The first planetary stage of our prosthetic hand has smooth rollers in place of teeth, for quiet. Design its outer ring. Nothing else in the stage presses the rollers together.

Three hardened rollers, 6 mm across and 3 mm wide, run round a 3 mm sun, so they fill a circle of 15 mm. The sun's torque reaches 41 N mm, and the traction grease gives a friction of at least 0.07. The housing round the ring has an 18 mm bore.

The ring must not turn, but has to centre itself on the rollers. Zero is the rollers' lower face. The cap below has its shoulder at -1.1 mm, with two opposite slots 2.2 mm wide down to -3.6 mm. They widen to 5.4 mm in their first 1.5 mm. Above the ring, the housing's bore steps in at 4.15 mm. Rollers pass any point about 40 times a second. We need 300 a year.

Each roller passes 41/1.5/3 = 9.1 N, so at a friction of 0.07 it needs at least 130 N of pressure. I make the ring itself the spring. Its bore is 14.93 mm, so the rollers stretch it by 0.07 mm, and a wall of 0.9 mm then presses each with an estimated 210 N.

Every passing roller bends the ring. With a width of 5 mm the stress swings between about 465 MPa one way and 246 the other, or 355 either side of the mean. That repeats 40 times a second, so I take 100Cr6, turned, hardened and ground. The width also leaves 1 mm beyond the rollers at each end.

Two dogs, 2 mm wide and 2.5 mm long, stand loosely in the cap's slots. They stop the ring turning and let it float. Their roots are rounded by 1.5 mm, because a sharp corner there would start a crack.

The model, in CadQuery:

```python
"""Friction ring. Zero is the ring's lower rim, 1 mm below the rollers' lower face; the dogs reach down from it."""

import cadquery as cq

FRICTION_SUN_D, ROLLER_D = 3, 6
FRICTION_RING_D = FRICTION_SUN_D + 2 * ROLLER_D
STAGE_D = 18
FRICTION_RING_T, FRICTION_RING_W, FRICTION_PRELOAD = 0.9, 5, 0.07
RING_DOG, RING_DOG_ROOT = (2, 2.5), 1.5  # a dog's width and height, and the radius at its root
FRICTION_TRACK_D = FRICTION_RING_D - FRICTION_PRELOAD

ring = (
    cq.Workplane("XY", origin=(0, 0, -RING_DOG[1]))
    .circle(FRICTION_TRACK_D / 2 + FRICTION_RING_T)
    .circle(FRICTION_TRACK_D / 2)
    .extrude(RING_DOG[1] + FRICTION_RING_W)
    .faces(">Z")
    .edges(cq.selectors.RadiusNthSelector(0))
    .chamfer(0.2)
)

gaps = (
    cq.Workplane("XY", origin=(0, 0, -STAGE_D / 2))
    .rarray(1, STAGE_D + RING_DOG[0], 1, 2)
    .box(2 * STAGE_D, STAGE_D, STAGE_D)
    .edges("|X")
    .fillet(RING_DOG_ROOT)
)

result = ring.cut(gaps)  # this leaves two dogs
```
